- Needed: a removable end for the vent valve's barrel in a pipette controller. It holds the valve's spring and lets room air in. 50,000 a year.
- Depths are measured into the barrel from its open mouth.
- The barrel is 10 mm outside. Its bore is 6.9 mm at the mouth and 6.8 mm at 6 mm depth.
- Two lugs on opposite sides, 2.3 mm wide and 0.9 mm high, have their catching faces at 8 mm depth and ramps towards the mouth.
- The spring is 5.5 mm outside and 4.3 mm inside. Its end must sit at 6 mm depth, where it pushes out with up to 8.8 N.
- The valve's own opening is at most 1.2 mm², and the plug must not throttle it.
- It comes off without tools for rinsing. Water and ethanol may reach it.

No seal is needed here, since this end is open to the air. That leaves a short tube on a yoke. The tube is 6.25 mm long and ends in a flat ring for the spring. It is 6.4 mm across at that end and 6.6 mm at the mouth, so it drops in freely. Its hole is at least 3.4 mm across, or 9 mm², some seven times the valve's opening.

Two loops hang from the 1.5 mm yoke and snap over the lugs. Each is 6 mm wide and 1.1 mm thick, with a window 8.25 mm long that leaves 0.25 mm of play past the catch. The spring pushes the plug out by this play, so a 6 mm tube would hold the spring's end at 5.75 mm depth, 0.25 mm short of the 6 mm needed. At 6.25 mm the tube holds it at 6 mm. The loops spread by about 0.8 mm over 8 mm, a strain of 1.5 × 1.1 × 0.8 / 8² = 2%, which PP stands repeatedly.

PP also resists ethanol. The part is injection moulded with two tongues that reach through the yoke to form the windows, so it needs no side slides.

The part in FreeCAD (millimetres):

```python
"""Vent plug. The barrel's mouth is at z = 29, and z points out of the barrel: a depth d lies at z = 29 - d."""

import math

import FreeCAD as App
import Part
from FreeCAD import Vector

DRAFT = 1
SHUT_OFF = 3  # the lean of faces along which a mould's halves shut on each other
VALVE_LOW = -29
VALVE_WALL = 1.5
BORE_R = 3.3
PORT_R = 1.8
SEAT = 9
BARREL_R = BORE_R + VALVE_WALL + 0.2
CATCH = 8
CATCH_PLAY = 0.25
LATCH_W = 6
LATCH_T = 1.1
LUG_W = 2.3
WINDOW_L = CATCH + CATCH_PLAY
SPRING_FOOT = SEAT + 3.4
SPRING_L = 10.6
PLUG = SPRING_FOOT + SPRING_L
TUBE_END = PLUG - CATCH_PLAY  # the spring pushes the plug out by the play, which brings this end to PLUG


def tapered_pair(x, length, width, z, height, taper):
    """Two opposite blocks, from x outwards at z, that narrow by the taper along their height."""
    inset = abs(height) * math.tan(math.radians(taper))
    sections = []
    for d, level in ((0, z), (inset, z + height)):
        x1, x2 = x + d, x + length - d
        y = width / 2 - d
        sections.append(Part.makePolygon([
            Vector(x1, -y, level),
            Vector(x2, -y, level),
            Vector(x2, y, level),
            Vector(x1, y, level),
            Vector(x1, -y, level),
        ]))
    block = Part.makeLoft(sections, True, True)
    return [block, block.rotated(Vector(0, 0, 0), Vector(0, 0, 1), 180)]


def latch_windows(radius):
    """The windows of two latches: they leave play past the lugs, and widen on through their yoke."""
    return tapered_pair(radius - 0.1, 2 * LATCH_T, LUG_W + 0.2,
                        -WINDOW_L, WINDOW_L + VALVE_WALL, -SHUT_OFF)


def latches(radius, mouth):
    """A yoke on that mouth, with two springy loops that snap over its lugs and are lifted off with a fingernail."""
    middle = radius + 0.1 + LATCH_T / 2
    length = 2 * middle + LATCH_T
    yoke = Part.makeBox(length, LATCH_W, VALVE_WALL, Vector(-length / 2, -LATCH_W / 2, 0))
    loops = tapered_pair(middle - LATCH_T / 2, LATCH_T, LATCH_W, 0, -WINDOW_L - 2, DRAFT / 2)
    yoke = yoke.multiFuse(loops).removeSplitter()
    for window in latch_windows(radius):
        yoke = yoke.cut(window)
    return yoke.translated(mouth)


# Seats the vent spring and lets air in
plug = latches(BARREL_R, Vector(0, 0, -VALVE_LOW))
plug = plug.fuse(Part.makeCone(BORE_R - 0.1, BORE_R, -VALVE_LOW - TUBE_END, Vector(0, 0, TUBE_END)))
plug = plug.removeSplitter()
plug = plug.cut(Part.makeCone(PORT_R, PORT_R - 0.1, VALVE_WALL - VALVE_LOW - TUBE_END, Vector(0, 0, TUBE_END)))

result = plug
Part.show(result)
```
